A calf pad hangs on a clamp that wraps a legrest's tube. The clamp has notches, and this pin stands in one of them to fix the pad's height and stop it turning down.

- Tube: steel, 22 mm outside, 1.7 mm wall, with a 6.6 mm hole on top for the pin.
- Clamp: 22.7 mm bore, 3 mm thick; a leaf spring under the tube draws it down onto the tube's top. Its notches are 10 mm wide with round ends, and run from the clamp's top round to its side; a long slot crosses them all between their ends. To change the height, the clamp is turned up until the pin is in the slot, slid along and turned back.
- The pin must not stand out of the clamp, where it would catch clothing.
- A sliding tube works in the bore. Pushed right in, it ends 24 mm short of the pin's axis; nothing may project inside all the same.
- Load: 200 N on the pad, 96 mm from the tube's axis, pressing one notch end against the pin.
- The pin is permanent and sees daily adjustment outdoors.

Quantity: 20,000 a year.

The pad's twist is 200 × 96 mm = 19 Nm. It meets the pin about 12 mm from the tube's axis, so the pin takes 1.6 kN sideways.

The head is 9 mm across, 1 mm less than the notch, so the clamp turns onto it easily. It stands 2.3 mm off the tube. The clamp rests on the tube's top, so its outer face is 3 mm off there, but it curves away at both sides while the pin's top is flat. The rim of a 3 mm head would therefore stand 0.6 mm out of the clamp and could catch clothing. At 2.3 mm the rim lies 0.1 mm below the clamp's face, and the pin still meets over half of the clamp's thickness. A 0.5 mm edge radius helps it enter when the clamp is first dropped over the tube.

The stem is 6.5 mm across and 1.7 mm long, the tube's wall and no more, which keeps the bore clear. It locates the pin for welding and would see only 48 MPa in shear if it took the whole load.

Cold-heading steel C10C upsets and welds well, and at this quantity heading beats turning. The top has a shallow dimple, 6 mm across and 0.6 mm deep.

The model, in FreeCAD:

```python
"""Index pin."""

import math

import FreeCAD as App
import Part
from FreeCAD import Vector

TUBE_WALL = 1.7
INDEX_D, INDEX_H, INDEX_STEM, INDEX_DIMPLE = 9, 2.3, 6.5, (6, 0.6)  # the head's rim stays below the clamp's round face
INDEX_FILLET = 0.5

outline = Part.makePolygon([
    Vector(INDEX_D / 2, 0, INDEX_H - INDEX_FILLET),
    Vector(INDEX_D / 2, 0, 0),
    Vector(INDEX_STEM / 2, 0, 0),
    Vector(INDEX_STEM / 2, 0, -TUBE_WALL),
    Vector(0, 0, -TUBE_WALL),
    Vector(0, 0, INDEX_H - INDEX_DIMPLE[1]),
    Vector(INDEX_DIMPLE[0] / 2 - 0.2, 0, INDEX_H - INDEX_DIMPLE[1]),
    Vector(INDEX_DIMPLE[0] / 2, 0, INDEX_H),
    Vector(INDEX_D / 2 - INDEX_FILLET, 0, INDEX_H),
])
bulge = INDEX_FILLET * (1 - math.sqrt(0.5))
rim = Part.Arc(
    Vector(INDEX_D / 2 - INDEX_FILLET, 0, INDEX_H),
    Vector(INDEX_D / 2 - bulge, 0, INDEX_H - bulge),
    Vector(INDEX_D / 2, 0, INDEX_H - INDEX_FILLET),
).toShape()
profile = Part.Face(Part.Wire(outline.Edges + [rim]))

result = profile.revolve(Vector(0, 0, 0), Vector(0, 0, 1), 360)
Part.show(result)
```
